You have the main half of a swinging gearbox that carries the left drive wheel of a robot vacuum. All positions are from the wheel axle: rearward, up, and outward from the tyre's mid-plane.

- Tyre 70 × 16. Its hub is hollow on the outer side, 57.8 across at the mouth; the hub's boss ends at -1.4.
- Axle bearing 4 × 9 × 4, from 0 to 4 outward; then the axle's gear, 23.6 across, from 4.7 to 10.4.
- Gear pins of 2 mm at (-13.1, 7.3), (-25.9, 4.1) and (-35.3, 13.4), for gears up to 20 across.
- Motor at (-48.5, 14), 24.4 across and 30.8 long, front face at 8.8, pilot 6.4, two M3 holes 17 apart. It points inward, ahead of the tyre.
- Pivot pin of 3 mm at (-66.5, -10.5), between cheeks at -13.3 and 10.7.
- The gearbox's outer half closes it at 14.5, with three 2.2 screws.

The wheel carries 15 N and stalls at 0.8 N m. Hair, dust and a warm motor are its daily life. 100,000 a year.

Gear centres decide the material. Four meshes only run well if the pins stay put under stall and next to a warm motor, so the arm is injection moulded in PA6 with 30% glass.

The bearing sits in a snout that reaches into the hollow hub. Its middle is only 2 mm from the tyre's mid-plane, so the 15 N hardly bends the axle. A round plate, 56.4 across and 1.6 thick, closes the hub's mouth with 0.7 to spare and keeps hair out. The boss under the middle gear pin grows from the gear room's floor and is trimmed flush with the plate, 28.2 from the axle. Left round and begun only in the plate, it would stand 0.45 past the edge, leave 0.25 to the turning hub, and have a slot 1 mm high above it that a straight-pull mould can't free.

The gear room has 1.6 walls and opens outward to the seam at 14.5. Where its floor lies on the round plate the two would make 3.2, which shrinks more than the walls and can pull the middle pin off its place. So the plate is cored out there by 1.6 from the hub's side, between the snout and a rim 1.6 wide, and the pin's boss is left standing. The rim runs under the gear room's side walls too, or the plate would hang on them by no more than a 0.6 fillet. The gear pins press into bosses, and three more bosses take the screws. The motor screws onto a wall that is 2 mm thick at its screws, and is wrapped by a sleeve that clears the tyre by about 1.2.

The pivot bore runs the full width between the cheeks, 23.4 long, to keep the wheel from leaning on a 3 mm pin. Its two core pins are polished and have only 0.1° of draft, so it is 3.1 at its middle and 3.14 at its mouths, and the arm can lean by 0.35° either way. With the 0.6° of the other deep holes the mouths would be 3.35, and the lean 0.87°. A hollow brace ties that tube to the motor sleeve.

CAD program (CadQuery, mm):

```python
"""Left arm. x points rearward, y up and z outward, from the wheel axle at the tyre's mid-plane."""

import math
import cadquery as cq

TUB = 2.0
THIN = 1.6
DRAFT = 1.0
LEAST_DRAFT = 0.6
THIN_COVE = 0.8
TIGHT_COVE = 0.6
SMALL_BOSS = 4.6
SMALL_PILOT = 1.7
LEAD_IN, DEEP = 0.3, 11  # holes deeper than this have draft
SEATED = 0.04
PIN_HOLE = 0.99  # of the size of a gear pin
HUB_D = 61
ARM_R = 14.3
ARM_IN = 8.8
ARM_SEAM = 14.5
ARM_OUT = 24.2
ARM_PIVOT = (-66.5, -10.5)
ARM_LUG = -13
PIVOT_PIN = (3, 32)
PIVOT_DRAFT = 0.1  # the core pins of its bore are polished
MODULE = 0.6
PINION_Z = 12
CLUSTER_Z = 32
AXLE_GEAR_Z = 38
SHORT_PINION = 3.8
GEAR_PIN = 2
BEARING = {"684": (4, 9, 4), "6701": (12, 18, 4)}
WHEEL_MOTOR = (24.4, 30.8, 6.4, 17, 3)
ARM_PLANES, ARM_PINS = (18.5, 14.7, 10.9), (12, 16, 22)  # of the three cluster gears, from the motor on
PIN_TOP = 23.1


def polar(r, angle, about=(0, 0)):
    return about[0] + r * math.cos(math.radians(angle)), about[1] + r * math.sin(math.radians(angle))


def apex(a, from_a, b, from_b):
    """The point at these distances from a and b, left of the line from a to b."""
    span = math.dist(a, b)
    opening = math.acos((from_a**2 + span**2 - from_b**2) / (2 * from_a * span))
    return polar(from_a, math.degrees(math.atan2(b[1] - a[1], b[0] - a[0]) + opening), a)


def lean(height, draft=LEAST_DRAFT):
    return height * math.tan(math.radians(draft))


STAGE = MODULE * (PINION_Z + CLUSTER_Z) / 2
ARM_MOTOR = (-48.5, 14)
ARM_THIRD = polar(MODULE * (PINION_Z + AXLE_GEAR_Z) / 2, 151)
ARM_SECOND = polar(STAGE, 194, ARM_THIRD)
ARM_SHAFTS = [(0, 0), ARM_THIRD, ARM_SECOND, apex(ARM_MOTOR, STAGE, ARM_SECOND, STAGE), ARM_MOTOR]
ARM_SCREWS = [(-16.5, -8), (-21.5, 19.3), (-39.5, -1.5)]


def hull(discs, z):
    """The outline, at height z, of a band stretched round discs (x, y, radius)."""
    ways = [polar(1, a + 0.5) for a in range(360)]
    outermost = [max(discs, key=lambda d: d[2] + d[0] * way[0] + d[1] * way[1]) for way in ways]
    touched = [d for d, before in zip(outermost, outermost[-1:] + outermost) if d != before]
    pairs = list(zip(touched, touched[1:] + touched[:1]))
    normals = [math.degrees(math.atan2(b[1] - a[1], b[0] - a[0]) - math.acos((a[2] - b[2]) / math.dist(a[:2], b[:2]))) for a, b in pairs]
    band = cq.Workplane("XY", origin=(0, 0, z)).moveTo(*polar(touched[0][2], normals[0], touched[0]))
    for (a, b), normal, following in zip(pairs, normals, normals[1:] + normals[:1]):
        sweep = (following - normal) % 360
        band = band.lineTo(*polar(b[2], normal, b))
        band = band.threePointArc(polar(b[2], normal + sweep / 2, b), polar(b[2], normal + sweep, b))
    return band.wire().val()


def prism(discs, z0, z1, draft=DRAFT):
    """The hull of the discs at z0, extended to z1; it narrows on the way by the draft."""
    inset = lean(abs(z1 - z0), draft)
    far = [(x, y, r - inset) for x, y, r in discs]
    return cq.Workplane(obj=cq.Solid.makeLoft([hull(discs, z0), hull(far, z1)], True))


def turned(profile, at=(0, 0)):
    """A profile of (radius, z), revolved about an axis along z."""
    return cq.Workplane("XZ").polyline(profile).close().revolve(360, (0, 0, 0), (0, 1, 0)).translate((*at, 0))


def disc(d, z0, z1, at=(0, 0), draft=DRAFT):
    """A round prism with the diameter d at z0; it narrows towards z1 by the draft."""
    return turned([(0, z0), (d / 2, z0), (d / 2 - lean(abs(z1 - z0), draft), z1), (0, z1)], at)


def bore(d, z0, z1, at=(0, 0), drafted=False, draft=LEAST_DRAFT):
    """The core of a hole from z0 to z1, with a lead-in at z0."""
    way, depth = math.copysign(LEAD_IN, z1 - z0), abs(z1 - z0)
    mouth = d / 2 + (lean(depth, draft) if drafted or depth > DEEP else 0)
    return turned([(0, z0), (mouth + LEAD_IN, z0), (mouth, z0 + way), (d / 2, z1), (0, z1)], at)


def pilot(d, z0, z1, at):
    """The core of a tapered hole for a thread-forming screw; it has the size d where the thread grips."""
    return bore(d - 2 * lean(abs(z1 - z0) - 3), z0, z1, at, drafted=True)


def within(x, y, z):
    """Selects the edges that lie flat at the height z, within x and y of the axle."""
    return cq.selectors.BoxSelector((-x, -y, z - 0.1), (x, y, z + 0.1), boundingbox=True)


def arm_outline(wall=0):
    gears = [(*at, ARM_R - 2 - wall) for at in ARM_SHAFTS[1:4]]
    return [(0, 0, ARM_R - wall), (*ARM_MOTOR, ARM_R - wall), *gears, *((*at, 4.1 - wall) for at in ARM_SCREWS)]


floor, can = ARM_IN + THIN, WHEEL_MOTOR[0]
mount = [polar(WHEEL_MOTOR[3] / 2, a, ARM_MOTOR) for a in (90, 270)]
tail = ARM_IN - WHEEL_MOTOR[1]

# dust cap, inside the rim of the hub: a plate that the body is rounded into, trimmed to a disc
body = prism(arm_outline(), ARM_IN, ARM_SEAM, LEAST_DRAFT)
arm = body.union(disc(3 * HUB_D, ARM_IN, ARM_IN - THIN, draft=0))
arm = arm.edges(within(80, 80, ARM_IN)).fillet(TIGHT_COVE)
arm = arm.intersect(disc(HUB_D - 4.6, ARM_IN - THIN, ARM_SEAM, draft=0).union(body))
arm = arm.union(prism([(*ARM_PIVOT, 3.8), (*ARM_MOTOR, ARM_R - 0.1)], ARM_IN, floor, 0))
snout = prism([(0, 0, ARM_R - 0.2), (*ARM_THIRD, 6.6)], ARM_IN - 1, 2.6)
arm = arm.union(snout.faces("<Z").edges().fillet(THIN_COVE + THIN))
arm = arm.union(disc(12.4, 2.6, -1))
arm = arm.edges(within(22, 16, ARM_IN - THIN) + within(7, 7, 2.6)).fillet(THIN_COVE)

# under the gear room's floor the plate is cored out, but for a rim at its edge and under the side walls
core = prism(
    [(0, 0, 3), (*ARM_THIRD, ARM_R - 2 - THIN), *((*at, 4.1 - THIN) for at in ARM_SCREWS)],
    ARM_IN - 2 * THIN,
    ARM_IN,
)
core = core.cut(prism([(0, 0, ARM_R - 0.1), (*ARM_THIRD, 6.7)], ARM_IN - 2 * THIN, ARM_IN, -DRAFT))
core = core.intersect(disc(HUB_D - 4.6 - 2 * THIN, ARM_IN - 2 * THIN, ARM_IN))
arm = arm.cut(core)
arm = arm.union(prism([(0, 0, ARM_R + 0.5), (*ARM_THIRD, 7.3)], ARM_IN, ARM_IN - 1, 45))  # a cove at the root of the snout

# sleeve round the motor, and the braced tube for the pivot pin
arm = arm.union(disc(2 * ARM_R - 0.1, ARM_IN, tail, ARM_MOTOR, LEAST_DRAFT))
arm = arm.union(prism([(*ARM_PIVOT, 3.7), (*ARM_MOTOR, 10)], ARM_IN, ARM_LUG, LEAST_DRAFT))
hollow = prism([(*polar(6, 54, ARM_PIVOT), 2.4), (*ARM_MOTOR, 7.8)], ARM_LUG, ARM_IN - 0.2, LEAST_DRAFT)
hollow = hollow.cut(disc(2 * ARM_R - 0.3, ARM_LUG, ARM_IN - 0.2, ARM_MOTOR, -LEAST_DRAFT))


def hollow_corner(edge):
    """Whether the edge is at the end of the hollow, or an upright one next to the sleeve."""
    x, y, z = edge.Center().toTuple()
    return z > ARM_IN - 0.3 or (z > ARM_LUG + 1 and math.dist((x, y), ARM_MOTOR) < ARM_R + 0.2)


arm = arm.cut(hollow.edges().filter(hollow_corner).fillet(THIN_COVE))
arm = arm.cut(disc(can + 0.9, tail, ARM_IN, ARM_MOTOR, LEAST_DRAFT).faces(">Z").edges().fillet(THIN_COVE))
for end in (ARM_LUG, floor):
    arm = arm.cut(bore(PIVOT_PIN[0] + 0.1, end, (ARM_LUG + floor) / 2, ARM_PIVOT, draft=PIVOT_DRAFT))

# gear room, bearing seat, and bosses for pins and screws
for outline, mouth, bottom in (
    (arm_outline(THIN), ARM_SEAM, floor),
    ([(0, 0, ARM_R - 1.8), (*ARM_THIRD, 5)], floor + 1, 4.3),
):
    arm = arm.cut(prism(outline, mouth, bottom).faces("<Z").edges().fillet(THIN_COVE))
arm = arm.cut(bore(BEARING["684"][1] - SEATED, 4.3, 0))
arm = arm.cut(disc(6.6, -2, 1, draft=0))
arm = arm.union(disc(4.8, floor, ARM_PLANES[0] - SHORT_PINION - 0.2, ARM_SHAFTS[3]))
arm = arm.union(disc(4.8, floor, ARM_PLANES[1] - SHORT_PINION - 0.2, ARM_SHAFTS[2], 0))
arm = arm.union(disc(4.8, 2.7, 0, ARM_THIRD))
arm = arm.union(disc(4.8, ARM_IN + 1, 5.5, ARM_SECOND).intersect(disc(HUB_D - 4.6, ARM_IN + 1, 5.5)))  # flush with the plate, to clear the hub
for at, length in zip(ARM_SHAFTS[3:0:-1], ARM_PINS):
    arm = arm.cut(disc(GEAR_PIN * PIN_HOLE, PIN_TOP - length, ARM_OUT, at, 0))
for at in ARM_SCREWS:
    arm = arm.union(disc(SMALL_BOSS + 0.6, floor, ARM_SEAM, at))
    arm = arm.cut(pilot(SMALL_PILOT, ARM_SEAM, 0, at))
for at in mount:
    arm = arm.union(disc(7, floor, ARM_IN + TUB, at, 0))
    arm = arm.cut(disc(WHEEL_MOTOR[4] + 0.3, ARM_IN, ARM_IN + TUB, at, 0))
arm = arm.cut(disc(WHEEL_MOTOR[2] + 0.1, ARM_IN, ARM_IN + TUB, ARM_MOTOR, 0))

result = arm
```
